- Holds culture dishes of 90 mm and flat plates in a warm, humid chamber, and lets air rise past them.
- Chamber walls stand 560 mm apart. On each wall, three beads make one level; they stand 14 mm out.
- Datum: front end of the front bead. The beads run from 0 to 100, 145 to 245 and 290 to 390 mm back.
- Levels are 75 mm apart. Each bead is 26 mm high below its ledge, and its underside slopes back to the wall.
- Free depth: 50 mm in front of the datum to 450 mm behind it.
- Load: 100 N, spread. Drawn out 250 mm, the loaded shelf must not tip.
- 95 % humidity at 37 °C, dry heat at 180 °C, ethanol. Taken out by hand without tools.
- 4,500 a year.

Humidity, ethanol and 180 °C point to bare 304, which wipes clean. I use 1.5 mm sheet, turret punched and bent.

The shelf is 557 mm wide, with 1.5 mm of play a side. Front and rear lips fold down 15 mm and are 526 mm long, so they pass between the beads. If they alone carried 100 N over 530 mm, the stress would be 6,600 / 112 = 59 MPa.

The side rims fold up 10 mm. Over the rear 160 mm they rise to 50 mm and run just under the beads of the next level. Drawn 250 mm, the load's centre is 56 mm ahead of the front bead, and the ears hold it 165 mm behind: 100 x 56 / 165 = 34 N for both. On the top level there is no bead above, so this doesn't work there: the loaded shelf tips once it is drawn about 190 mm, 60 mm short of the need. No shelf may go on that level. Its beads only hold down the shelf below, and the manual must say so.

The 528 holes of 10 mm are staggered and leave webs of nearly 11 mm, wide enough for punching and for small dishes to stand flat.

CAD program (FreeCAD, mm):

```python
"""Shelf. The origin is the middle of its underside, level with the beads' ledges and 194 mm behind the brief's datum; y points to the back."""

import math

import FreeCAD as App
import Part
from FreeCAD import Vector

STOUT = 1.5
ROOM_W = 560
BEAD_PROUD = 14
SHELF_W = 557
SHELF_DEEP = 448
SHELF_LIP = 15
SHELF_RIM = 10
SHELF_EAR_L, SHELF_EAR_H = 160, 50  # the rims' rear ends run under the beads above, so that a drawn shelf can't tip
PERF_D, PERF_PITCH, PERFS = 10, (21, 18), (24, 22)


def drill(shape, places, d, depth=10):
    return shape.cut([Part.makeCylinder(d / 2, depth, Vector(x, y, -depth / 2)) for x, y in places])


def block(x, y, z):
    return Part.makeBox(x[1] - x[0], y[1] - y[0], z[1] - z[0], Vector(x[0], y[0], z[0]))


def folded(path, t, width):
    """Sheet folded along a mid-plane path in XZ, with an inside radius of one thickness."""
    (start, z), (wall, _), (_, end) = path
    up = 1 if end > z else -1
    radius = 1.5 * t
    x_bend, z_bend = wall - radius, z + up * radius

    def side(r):
        """Points along one face of the sheet, with radius r at the bend."""
        diagonal = r * math.sqrt(0.5)
        return [
            Vector(x, -width / 2, height)
            for x, height in (
                (start, z_bend - up * r),
                (x_bend, z_bend - up * r),
                (x_bend + diagonal, z_bend - up * diagonal),
                (x_bend + r, z_bend),
                (x_bend + r, end),
            )
        ]

    a, b = side(radius + t / 2), side(radius - t / 2)
    profile = Part.Wire([
        Part.LineSegment(a[0], a[1]).toShape(),
        Part.Arc(a[1], a[2], a[3]).toShape(),
        Part.LineSegment(a[3], a[4]).toShape(),
        Part.LineSegment(a[4], b[4]).toShape(),
        Part.LineSegment(b[4], b[3]).toShape(),
        Part.Arc(b[3], b[2], b[1]).toShape(),
        Part.LineSegment(b[1], b[0]).toShape(),
        Part.LineSegment(b[0], a[0]).toShape(),
    ])
    return Part.Face(profile).extrude(Vector(0, width, 0))


def tray(length, width, t, east, north, west, south):
    """A panel on z = 0. A flange is (height, span); a negative height folds down."""
    flanges = (east, north, west, south)
    reach = [size / 2 - 2 * t for size in (length, width) * 2]
    panel = block((-reach[2], reach[0]), (-reach[3], reach[1]), (0, t))
    folds = []
    for i, (height, span) in enumerate(flanges):
        wall = reach[i] + 1.5 * t
        path = [(reach[i] - t, t / 2), (wall, t / 2), (wall, height + t * (height < 0))]
        folds.append(folded(path, t, span).rotated(Vector(0, 0, 0), Vector(0, 0, 1), 90 * i))
    return panel.fuse(folds).removeSplitter()


def perforations():
    (dx, dy), (columns, rows) = PERF_PITCH, PERFS
    return [((i - (columns - 0.5) / 2 + j % 2 / 2) * dx, (j - (rows - 1) / 2) * dy) for j in range(rows) for i in range(columns)]


rim, lip = (SHELF_EAR_H, SHELF_DEEP - 4 * STOUT), (-SHELF_LIP, ROOM_W - 2 * BEAD_PROUD - 6)
part = tray(SHELF_W, SHELF_DEEP, STOUT, rim, lip, rim, lip)
part = part.cut(block((-SHELF_W, SHELF_W), (-SHELF_DEEP, rim[1] / 2 - SHELF_EAR_L), (SHELF_RIM, 2 * SHELF_EAR_H)))
part = drill(part, perforations(), PERF_D)

result = part
Part.show(result)
```
